Under the floor of a small hydraulic loader chassis, a rib on each side of each axle stiffens the floor and takes a share of the wheels' tilting moment, up to 1,000 N m, from 30 mm high motor feet welded against it 326 mm either side of the centre plane. Heights count down from the axle: the floor's underside is at 79 mm and nothing may hang below 135 mm; the side plates, 20 mm thick, have their inner faces 381 mm from the centre plane. On each side hoses with nuts up to 25.4 mm over the corners pass at 101 mm down, 46, 91, 219, 251 and 289 mm out, and a thin line with 16.2 mm nuts at 109 mm down, 362 mm out; it works in mud, and 1,200 are needed a year.

A flat strip does this job, laser cut from 10 mm S355 and welded to the floor and side plates. It is 56 mm high, so it ends 135 mm below the axle.

Tabs 20 mm high at the lower corners reach through the side plates' thickness, so the frame locates itself for welding. They sit low, clear of the floor.

The hose holes are 28 mm, wide enough for the nuts; the two hoses 32 mm apart share one slot. The thin line gets 18 mm. Every rib has all the holes, so one cut part serves all four places.

At a 28 mm hole, 8 mm of steel remains above and 20 mm below. Without any help from the floor, 1,000 N m there gives about 315 MPa at the top edge, against a yield of 355 MPa. The floor welded along that edge lowers it.

CAD program (CadQuery, mm):

```python
"""Cross rib. x runs across the machine from the centre plane, y up from the strip's mid-height, 107 mm below the axle."""

import cadquery as cq

TYRE_D = 550
GROUND_CLEARANCE = 140
AXLE_Z = TYRE_D / 2
FLOOR_T = 6
FLOOR_DROP = 73
SIDE_T = 20
FRAME_T = 10
RAIL_TOP, RAIL_BOTTOM = -FLOOR_DROP - FLOOR_T, GROUND_CLEARANCE - AXLE_Z  # from the axles
RAIL_H = RAIL_TOP - RAIL_BOTTOM
TAB_H = 20
COVER_X = 93
COVER_L, WEAR_L = 31, 15
GEAR_L = 55
DISTRIBUTOR_L = 8
HOUSING_L = 179
WEAR_X = COVER_X + COVER_L
GEAR_X = WEAR_X + WEAR_L
DISTRIBUTOR_X = GEAR_X + GEAR_L
HOUSING_X = DISTRIBUTOR_X + DISTRIBUTOR_L
MOUNT_X = HOUSING_X + HOUSING_L
VALVE_GROOVES_Z = (49, 17)
DRAIN_Z = 87
BRAKE_R = 109
RELEASE_PORT = 19
HOSE_BEND = 80
HOSE_LEVEL = -101
PORT_A_X, PORT_B_X, DRAIN_X = (HOUSING_X + z for z in (*VALVE_GROOVES_Z, DRAIN_Z))
RELIEF_PITCH = 45
RETURN_X = PORT_A_X - 2 * HOSE_BEND
FEED_X = RETURN_X - RELIEF_PITCH
RIB_HOLE = 28
WINDOW_X, PORTS_APART = (PORT_A_X + PORT_B_X) / 2, PORT_A_X - PORT_B_X
HOSE_RUNS = (FEED_X, RETURN_X, DRAIN_X)
RELEASE_HOLE = 18
RELEASE_X = MOUNT_X - RELEASE_PORT
SIGNS = (-1, 1)
RAIL_MIDDLE = (RAIL_TOP + RAIL_BOTTOM) / 2

HOSE_Y = HOSE_LEVEL - RAIL_MIDDLE
RELEASE_Y = -BRAKE_R - RAIL_MIDDLE

tabs = (
    cq.Workplane("XY")
    .center(0, (TAB_H - RAIL_H) / 2)
    .rect(2 * (MOUNT_X + SIDE_T), TAB_H)
    .extrude(FRAME_T)
)

rib = (
    cq.Workplane("XY")
    .rect(2 * MOUNT_X, RAIL_H)
    .extrude(FRAME_T)
    .union(tabs)
)

holes = (
    cq.Workplane("XY")
    .pushPoints([(side * x, HOSE_Y) for side in SIGNS for x in HOSE_RUNS])
    .circle(RIB_HOLE / 2)
    .extrude(FRAME_T)
)
windows = (
    cq.Workplane("XY")
    .pushPoints([(side * WINDOW_X, HOSE_Y) for side in SIGNS])
    .slot2D(PORTS_APART + RIB_HOLE, RIB_HOLE)
    .extrude(FRAME_T)
)
release_holes = (
    cq.Workplane("XY")
    .pushPoints([(side * RELEASE_X, RELEASE_Y) for side in SIGNS])
    .circle(RELEASE_HOLE / 2)
    .extrude(FRAME_T)
)

result = rib.cut(holes).cut(windows).cut(release_holes)
```
